This is the upper length of the right-hand post of a spray arch on an outdoor bus washer. Measure heights from its lower end, which is welded to a lower length with an outline 460 mm wide and 200 mm deep, open at the back. The arch ends 2,492 mm higher.

The header bolts to the side facing the lane with four M12 bolts. They stand 320 mm apart in height and 100 mm in depth, centred at 2,262 mm and at mid-depth. Their nuts must be reachable from behind. The header brings about 0.5 kN.

Two M6 pipe clamps sit on the back, 25 mm in from the lane-side edge, at 547 and 1,552 mm. Stiffening ribs must be weldable inside. We need 120 a year.

The load is small: 0.5 kN over some 2,300 mm² of steel is about 0.2 MPa. Access and mass decide the shape instead. A closed box would hide the header's nuts and the ribs, so the post is a channel, open at the back.

It is laser-cut from 2.5 mm S235 with all its holes, then folded with a 2.5 mm inside radius. It weighs about 45 kg. Lips 40 mm wide stiffen the free edges and give the pipe clamps a face to bolt to.

The four header holes are 13.5 mm and the two clamp holes 6.6 mm, normal clearance for M12 and M6. All are on the lane side, which makes this a right-hand piece. After welding, the post is galvanised and painted. The open back lets zinc run out freely.

The model, in FreeCAD:

```python
"""Right upper post, lying on its face: heights run along +X from the lower end, and the lane is toward -Y."""

import FreeCAD as App
import Part
from FreeCAD import Vector

SHEET = 2.5
FLOOR_PLATE = 16
BEND_R = 2.5
CLEAR = {4: 4.5, 6: 6.6, 8: 9, 10: 11, 12: 13.5, 14: 15.5, 16: 17.5}  # ISO 273, medium
ARCH_H = 5000
FACE, DEPTH, LIP = 460, 200, 40
POST_L = (ARCH_H - FLOOR_PLATE) / 2  # two lengths, butt welded and ground, for a 3 m brake
JOINT_BOLTS = (320, 100)
CLAMP_IN = 25
POST_CLAMPS = (660, 1890, 3055, 4060)


def corners(width, height=None):
    return [(x * width / 2, y * (height or width) / 2) for x in (-1, 1) for y in (-1, 1)]


def rod(diameter, start, end):
    """A cylinder from one point to another."""
    way = Vector(*end) - Vector(*start)
    return Part.makeCylinder(diameter / 2, way.Length, Vector(*start), way)


def rounded_bar(length, inset, radius):
    """A bar along +X, inset from the outside of the channel, with its long edges rounded."""
    bar = Part.makeBox(length, FACE - 2 * inset, DEPTH - 2 * inset, Vector(0, inset - FACE / 2, inset))
    long_edges = [e for e in bar.Edges if e.BoundBox.XLength > length / 2]
    return bar.makeFillet(radius, long_edges)


def lipped_channel(length):
    """The lipped channel of posts and headers: its face on z = 0, open toward +z."""
    outside = rounded_bar(length, 0, BEND_R + SHEET)
    inside = rounded_bar(length, SHEET, BEND_R)
    opening = Part.makeBox(length, FACE - 2 * LIP, 4 * SHEET, Vector(0, LIP - FACE / 2, DEPTH - 2 * SHEET))
    return outside.cut(inside).cut(opening)


def upper_post(inner):
    holes = []
    for x, z in corners(*JOINT_BOLTS):
        x, depth = POST_L - FACE / 2 + x, DEPTH / 2 + z
        holes.append(rod(CLEAR[12], (x, 0, depth), (x, inner * FACE, depth)))
    for z in POST_CLAMPS[2:]:
        x, y = z - FLOOR_PLATE - POST_L, inner * (FACE / 2 - CLAMP_IN)
        holes.append(rod(CLEAR[6], (x, y, DEPTH / 2), (x, y, DEPTH + SHEET)))
    return lipped_channel(POST_L).cut(holes)


result = upper_post(-1)
Part.show(result)
```
